- Holds the axle of a belt's idler behind a 6 mm wall, and lets the belt be tensioned and then locked.
- Datum: the axle's axis on the wall's rear face; x points away from the motor.
- Axle: pressed in, 6 mm spigot, 8 long, with an 8 mm shoulder on the datum face.
- Belt: its two runs together pull with up to 300 N toward the motor, 15.5 mm in front of the datum face.
- Travel: 3 mm each way along x.
- Tension: an M4 screw along x, 12.5 mm behind the wall, reached from the +x side.
- The wall has slots for two M4 clamping screws at x −9, 14 mm either side of the axis.
- Room: 41 mm across, 27 mm along x, travel included.
- 400 a year.

One small block has to take a pressed axle, a pulling screw and two clamping screws without their holes meeting. I mill it from 6061-T6 plate, 20 × 38 × 17 mm.

The axle's bore is 9 mm deep for the 8 mm spigot. The tension thread crosses beneath it, and 1.5 mm of metal stays between them. That sets the 17 mm thickness, with 2.5 mm left under the thread.

The belt tries to tip the axle: 300 N × (15.5 + 4) = 5.9 N m about the spigot's middle. The edge pressure in the bore is 6 × 5,850/(6 × 8²) + 300/(6 × 8) = 98 MPa, well below the alloy's yield.

The clamping threads are 11 mm deep and blind. Two M4 screws at about 2 kN each hold 4,000 × 0.15 = 600 N by friction, twice the belt's pull, so the tension screw needn't carry it in service.

The part in CadQuery (millimetres):

```python
"""Idler slide. A screw pulls it along the wall to tension the belt, and two more clamp it there."""

import cadquery as cq


def pm(half, about=0):
    return (about - half, about + half)


def grid(us, vs):
    return [(u, v) for u in us for v in vs]


PITCH = {3: 0.5, 4: 0.7, 5: 0.8, 6: 1, 8: 1.25, 12: 1.5}
SLIDE_X = (-14, 6)
SLIDE_WIDE = 38
SLIDE_THICK = 17
SLIDE_SCREWS = grid([-9], pm(14))
JACK_AT = (0, -12.5)
AXLE_SPIGOT = (6, 8)


def tap(places, size, deep, blind=False):
    """A thread at its major diameter; a blind one has three pitches of core hole under it."""
    if blind:
        return places.cboreHole(size - PITCH[size], size, deep, deep + 3 * PITCH[size])
    return places.hole(size, deep)


def seat(places, d, deep):
    """An H7 bore with its lead-in."""
    return places.cskHole(d, d + 0.6, 90, deep)


slide = (
    cq.Workplane("XY", origin=(SLIDE_X[0], 0, -SLIDE_THICK))
    .box(SLIDE_X[1] - SLIDE_X[0], SLIDE_WIDE, SLIDE_THICK, centered=(False, True, False))
    .edges("|Z")
    .fillet(4)
)
slide = seat(slide.faces(">Z").workplane(origin=(0, 0, 0)), AXLE_SPIGOT[0], AXLE_SPIGOT[1] + 1)
slide = tap(
    slide.faces(">Z").workplane(origin=(0, 0, 0)).pushPoints(SLIDE_SCREWS), 4, 11, blind=True
)
slide = tap(
    slide.faces(">X").workplane(origin=(SLIDE_X[1], *JACK_AT)), 4, SLIDE_X[1] - SLIDE_X[0]
)

result = slide
```
